- Carries a welding torch on a vertical slide and lets the welder swing it 15 degrees to each side.
- Datum: the swing axis, on the slide's front face; Z up.
- Slide: two M5 threads, 33.5 and 46 mm above the axis. Its lower edge is 6 mm above the axis.
- Torch mount: its flat back lies 8 mm in front of the slide's face and turns about an M5 screw on the axis, whose head is behind the part.
- A 4 mm pin, 10 mm below the axis, stands 4 mm out of the mount's back. It must stop the swing at both ends.
- Load: torch and hoses, about 1.6 kg, 64 mm in front of the slide.
- Heat and spatter. 120 needed yearly.

The slide and the mount leave 8 mm between them, so the bracket is a flat bar of 6061, 30 mm wide and 69 mm long. It hangs below the slide, where the pivot screw's head has room: its top is about 2 mm under the slide's edge.

The load is small, 16 N × 64 mm = 1 N m, and two M5 screws take it. They are countersunk, so nothing stands out of the face toward the torch.

The pivot hole is 5.1 mm, a close fit on the M5 screw. Below it an arc-shaped slot, 4.2 mm wide and 5 deep, takes the pin and leaves 3 mm of metal behind. The slot's centre line runs 14.4 degrees each way. The 0.1 mm of play beside the pin adds the last 0.6, so the swing ends at 15. Profile, holes and slot are milled; then the part is tumbled and anodised.

CAD program (CadQuery, mm):

```python
"""Torch bracket.

The origin lies on the swing axis, 64 mm in front of the slide's face; Y runs back toward the slide, Z up.
"""

from math import cos, degrees, hypot, radians, sin, sqrt
import cadquery as cq


def both(half, middle=0):
    return (middle - half, middle + half)


CLEAR = {2: 2.4, 3: 3.4, 4: 4.5, 5: 5.5, 6: 6.6}
CSK = 2.24  # ISO 10642 head, in diameters
DOWEL_D = 4
PIPE_R = 177.8
TUBE = 25
RAIL_T = 8
RAIL_IN = hypot(PIPE_R + 2 * TUBE, TUBE / 2)
RAIL_OUT = RAIL_IN + RAIL_T
TYRE_R = 24.4
TYRE_SQUEEZE = 0.6
AXLE_X = 85
AXLE_R = RAIL_OUT + TYRE_R - TYRE_SQUEEZE
AXLE_Z = sqrt(AXLE_R**2 - AXLE_X**2)
SLIDE_Z = AXLE_Z + 23
AVC_Y = 64
AVC_Z = SLIDE_Z + 75
AVC_HOLES_Z = (72, 59.5, 41, 28.5, 16, -10, -22.5, -35, -54, -66.5)
TORCH_Z = AVC_Z - 100
LEAD_RANGE = 15
TORCH_BRACKET = (both(15), (56, AVC_Y), (-15, 54))
LEAD_PIN_Z = -10


def mid(span):
    return (span[0] + span[1]) / 2


def size(span):
    return span[1] - span[0]


def bracket_screws():
    return [(0, z + AVC_Z - TORCH_Z) for z in AVC_HOLES_Z[-2:]]


def polar(r, angle):
    return (r * cos(radians(angle)), r * sin(radians(angle)))


x, y, z = TORCH_BRACKET
front = cq.Workplane("XZ", origin=(0, y[0], 0))

swing = LEAD_RANGE - degrees(0.1 / -LEAD_PIN_Z)
slot_in, slot_out = both((DOWEL_D + 0.2) / 2, -LEAD_PIN_Z)

result = (
    front.moveTo(mid(x), mid(z))
    .rect(size(x), size(z))
    .extrude(-size(y))
    .edges("|Y")
    .fillet(2)
    .copyWorkplane(front)
    .pushPoints(bracket_screws())
    .cskHole(CLEAR[5], CSK * 5, 90)
    .copyWorkplane(front)
    .pushPoints([(0, 0)])
    .hole(5.1)
    .copyWorkplane(front)
    .moveTo(*polar(slot_in, 270 - swing))
    .threePointArc(polar(slot_in, 270), polar(slot_in, 270 + swing))
    .tangentArcPoint(polar(slot_out, 270 + swing), relative=False)
    .threePointArc(polar(slot_out, 270), polar(slot_out, 270 - swing))
    .tangentArcPoint(polar(slot_in, 270 - swing), relative=False)
    .close()
    .cutBlind(-5)
)
```
